The bent neck of a robot's welding torch carries current, shielding gas and the wire's liner to the tip. Lengths run forward from the stop in the brass body that holds it.

- Body: bore 13.05 mm, 46 mm deep, slit and clamped by screws. An O-ring of 1.5 mm cord lies in it at 5 mm, and an M4 set screw points in from the left side, seen from behind, at 18 mm.
- Tip holder: M10x1 thread, 10 mm long, seating on the neck's end face. That face is centred 224.8 mm forward and 34.8 mm down, and looks 35.5 degrees down.
- Wire liner: 4 mm, with gas flowing round it.
- An insulating sleeve and a steel jacket, 1.5 mm thick together, cover the neck outside the body.
- 350 A in long runs, close to the arc.
- The tip must come back to the same place after a change of neck.
- 400 a year.

One tube can do all three jobs if it conducts well, so the neck is copper, 13 x 2 mm. Its 69 mm² carry 350 A at 5 A/mm², and over 235 mm that makes only about 7 W. The 9 mm bore leaves gas room round the liner and is the core size for M10x1, so the end is simply tapped, 14 mm deep.

The bend has a 40 mm radius, about three diameters. A steel jacket couldn't be pushed round it afterwards, so neck, sleeve and jacket are slid together straight and bent as one. Past the bend 47 mm stay straight, well clear of the thread.

The rear end has a 15 degree lead-in, 2 mm long with rounded edges, so it doesn't cut the O-ring. The ring then seals on the full diameter. A flat 0.5 mm deep at 18 mm, parallel to the bend's plane, takes the set screw and clocks each new neck the same way.

The part in build123d (millimetres):

```python
"""Torch neck. x runs forward from the robot's wrist centre, with the stop in the body at x = 192; y is to the left and z is up."""

import math
from typing import NamedTuple
from build123d import *

class Arcs(list):
    """An outline wrapped counter-clockwise round circles (x, y, r); a negative r is a hollow. Other outlines are corners (x, y, r)."""


class Milled(NamedTuple):
    """A milled face: within the outline, what stands up to this height on the plane is taken off."""
    plane: Plane
    shape: list
    height: float


def facing(normal, across):
    """Gives a function that makes planes with this normal, through a point."""
    return lambda x=0, y=0, z=0: Plane((x, y, z), x_dir=across, z_dir=normal)


far = facing((0, 1, 0), (1, 0, 0))
front = facing((1, 0, 0), (0, 1, 0))


def polar(r, angle, about=(0, 0)):
    return about[0] + r * math.cos(math.radians(angle)), about[1] + r * math.sin(math.radians(angle))


def box(x0, x1, y0, y1, r):
    return [(x0, y0, r), (x1, y0, r), (x1, y1, r), (x0, y1, r)]


NECK_START = 192
NECK_D = 13
NECK_WALL = 2
NECK_LEAD = (2, 15, 0.3)  # lead-in for the O-ring, ISO 3601-2: length, angle, radius of its edges
NECK_SCREW_X, NECK_CORNER, NECK_BEND, NECK_BEND_R, NECK_LEG = 210, 368, 35.5, 40, 60
NECK_FLAT = 0.5
NECK_END = Plane(Pos(NECK_CORNER, 0, 0) * Rot(0, 90 + NECK_BEND, 0) * Pos(0, 0, NECK_LEG))
NECK_THREAD = (10, 1, 14)


def arcs(shape, inset=0, least=0):
    """The turns of an outline that is moved inward by inset, each as (start, middle, end, signed radius)."""
    if not isinstance(shape, Arcs) and sum(a[0] * b[1] - b[0] * a[1] for a, b in zip(shape, [*shape[1:], shape[0]])) < 0:
        shape = shape[::-1]
    outward = []
    for (x0, y0, r0), (x1, y1, r1) in zip(shape, [*shape[1:], shape[0]]):
        lean = (r0 - r1) / math.hypot(x1 - x0, y1 - y0) if isinstance(shape, Arcs) else 0
        outward.append(math.degrees(math.atan2(y1 - y0, x1 - x0) - math.acos(lean if abs(lean) < 1 - 1e-9 else round(lean))))
    turns = []
    for (x, y, r), before, after in zip(shape, [outward[-1], *outward], outward):
        if isinstance(shape, Arcs):
            centre, radius, sweep = (x, y), r - inset, (after - before) % math.copysign(360, r)
        else:
            sweep = (after - before + 180) % 360 - 180
            way = math.copysign(1, sweep)
            radius = way * max(r - way * inset, least) if r else 0
            centre = polar(-(inset + radius) / math.cos(math.radians(sweep / 2)), before + sweep / 2, (x, y))
        turns.append((*(polar(radius, before + sweep * part, centre) for part in (0, 0.5, 1)), radius))
    return turns


def outline(shape, plane=Plane.XY, inset=0):
    """The sketch of an outline on a plane."""
    turns, edges = arcs(shape, inset, 0.5), []
    for (start, middle, end, radius), following in zip(turns, [*turns[1:], turns[0]]):
        if radius:
            edges.append(Edge.make_three_point_arc(start, middle, end))
        if math.dist(end, following[0]) > 1e-5:
            edges.append(Edge.make_line(end, following[0]))
    return plane.location * Face(Wire(edges))


def discs(plane, spots, d):
    """The sketch of round spots on a plane."""
    with BuildSketch(plane) as sketch:
        with Locations(*spots):
            Circle(d / 2)
    return sketch.sketch


def rod(d, start, end, plane=Plane.XY, spots=((0, 0),), mode=Mode.ADD):
    extrude(discs(plane.offset(start), spots, d), end - start, dir=plane.z_dir, mode=mode)


def mill(*faces):
    for plane, shape, height in faces:
        extrude(outline(shape, plane), height, dir=plane.z_dir, mode=Mode.SUBTRACT)


NECK_SEAT = Milled(far(NECK_SCREW_X, NECK_D / 2 - NECK_FLAT), box(-3, 3, -NECK_D, NECK_D, 0), 1)


def neck_tube(d, bore, start, short=0):
    """A layer of the neck, from this x to so far short of its end."""
    with BuildPart() as part:
        with BuildLine() as path:
            FilletPolyline((start, 0, 0), (NECK_CORNER, 0, 0), NECK_END.offset(-short).origin, radius=NECK_BEND_R)
        with BuildSketch(front(start)):
            Circle(d / 2)
            Circle(bore / 2, mode=Mode.SUBTRACT)
        sweep(path=path.wire())
    return part.part


length, angle, r = NECK_LEAD
with BuildPart() as part:
    add(neck_tube(NECK_D, NECK_D - 2 * NECK_WALL, NECK_START))
    end = part.faces().sort_by(Axis.X)[0]
    chamfer(end.outer_wire().edges(), length * math.tan(math.radians(angle)), length, reference=end)
    fillet(part.faces().filter_by(GeomType.CONE).edges().filter_by(GeomType.CIRCLE), r)
    rod(NECK_THREAD[0], -NECK_THREAD[2], 0, NECK_END, mode=Mode.SUBTRACT)
    mill(NECK_SEAT)

result = part.part
```
